- Links a motor crank to a wiper lever; the ball centres are 280 mm apart.
- Crank end: a 15 mm ball. Lever end: a 12 mm ball. Each sits in an acetal socket moulded into this part, with 1.6 mm of plastic between ball and metal. The sockets are 22 and 19 mm across and must be held on both faces.
- Once a turn it crosses the crank's hub nut, 45 mm from the crank's ball. The nut's top is 10 mm below that ball's centre, and the rod slopes down toward it by about 4.5°. Keep at least 2.5 mm clear.
- Load: 1500 N, push or pull.
- Needed: 20,000 a year, cheaply, for a wet and salty place.

Push is the harder case. A flat strip 25.8 × 2 mm would buckle at 455 N over this length. The same strip pressed into a trough 11 mm deep and 13.5 mm wide has about thirty times the stiffness and keeps the cost of a pressing. It is 2 mm S355, zinc coated.

The ends stay flat for the sockets. The eyes are 26 and 23 mm across, with holes of 18.2 and 15.2 mm, so the plastic overlaps the metal by 1.9 mm all round. The 3.9 mm of metal beside each hole carries 1500 / (2 × 3.9 × 2) = 96 MPa.

Long ramps, from 13 to 37 mm from each ball, lead from flat to trough without tearing the sheet. The trough bulges away from the hub nut, which keeps about 5 mm clear. Toward the lever it sinks by 3 mm, so the force runs nearer the middle of the section. The ramps are estimated to see about 170 MPa, still to be tested.

The model, in CadQuery:

```python
"""Driver rod."""

import math
import cadquery as cq

PLAIN_RAMP = [(13, 0, 0), (19, 0.15, 0), (25, 0.5, 0), (31, 0.85, 0), (37, 1, 0)]
CENTRED_RAMP = [(13, 0, 0), (19, 0.15, -0.5), (25, 0.5, -1.5), (31, 0.85, -2.5), (37, 1, -3)]
ROD, DEEP, BALL = 280, 11, 15
BALL_D = 12
SOCKET_WALL = 1.6
ROD_T, TROUGH_R, TROUGH_ANGLE, EYE_RIM = 2, 5, 82, 11


def sin(degrees):
    return math.sin(math.radians(degrees))


def cos(degrees):
    return math.cos(math.radians(degrees))


def trough_line(formed, sink, face):
    """Across a rod: wall, round bottom and wall, at the distance face from the middle of the strip."""
    angle = max(formed * TROUGH_ANGLE, 0.001)
    radius = TROUGH_R * TROUGH_ANGLE / angle
    wall = (DEEP - ROD_T / 2 - TROUGH_R * (1 - cos(TROUGH_ANGLE))) / sin(TROUGH_ANGLE)
    centre, r = sink + wall * sin(angle) - radius * cos(angle), radius + face
    knee_y, knee_z = r * sin(angle), centre + r * cos(angle)
    rim_y, rim_z = knee_y + wall * cos(angle), knee_z - wall * sin(angle)
    return [(-rim_y, rim_z), (-knee_y, knee_z), (0, centre + r), (knee_y, knee_z), (rim_y, rim_z)]


def trough_section(x, formed, sink):
    inner, outer = (trough_line(formed, sink, face) for face in (-ROD_T / 2, ROD_T / 2))
    section = cq.Workplane("YZ", origin=(x, 0, 0)).moveTo(*outer[0])
    for rim, knee, bottom, far_knee, far_rim in (inner, outer[::-1]):
        section = section.lineTo(*rim).lineTo(*knee)
        section = section.threePointArc(bottom, far_knee) if formed else section.lineTo(*far_knee)
        section = section.lineTo(*far_rim)
    return section.close().val()


def rod_rows():
    """The rows of both ramps, measured from the crank's ball."""
    return PLAIN_RAMP, [(ROD - x, formed, sink) for x, formed, sink in CENTRED_RAMP]


ramps = [[trough_section(*row) for row in rows] for rows in rod_rows()]
(flat, *_), (far, *_) = (rows[0] for rows in rod_rows())
half = ramps[0][0].BoundingBox().ymax

rod = cq.Workplane(obj=cq.Solid.makeLoft(ramps[0]))
for sections in (ramps[1], [ramp[-1] for ramp in ramps]):
    rod = rod.union(cq.Workplane(obj=cq.Solid.makeLoft(sections)))

for x, root, ball, way in ((0, flat, BALL, -1), (ROD, far, BALL_D, 1)):
    eye = (ball + EYE_RIM) / 2
    rod = rod.union(
        cq.Workplane("XY", origin=(0, 0, -ROD_T / 2))
        .moveTo(x, -eye)
        .lineTo(root, -half)
        .lineTo(root, half)
        .lineTo(x, eye)
        .threePointArc((x + way * eye, 0), (x, -eye))
        .close()
        .moveTo(x, 0)
        .circle(ball / 2 + SOCKET_WALL)
        .extrude(ROD_T)
    )

result = rod
```
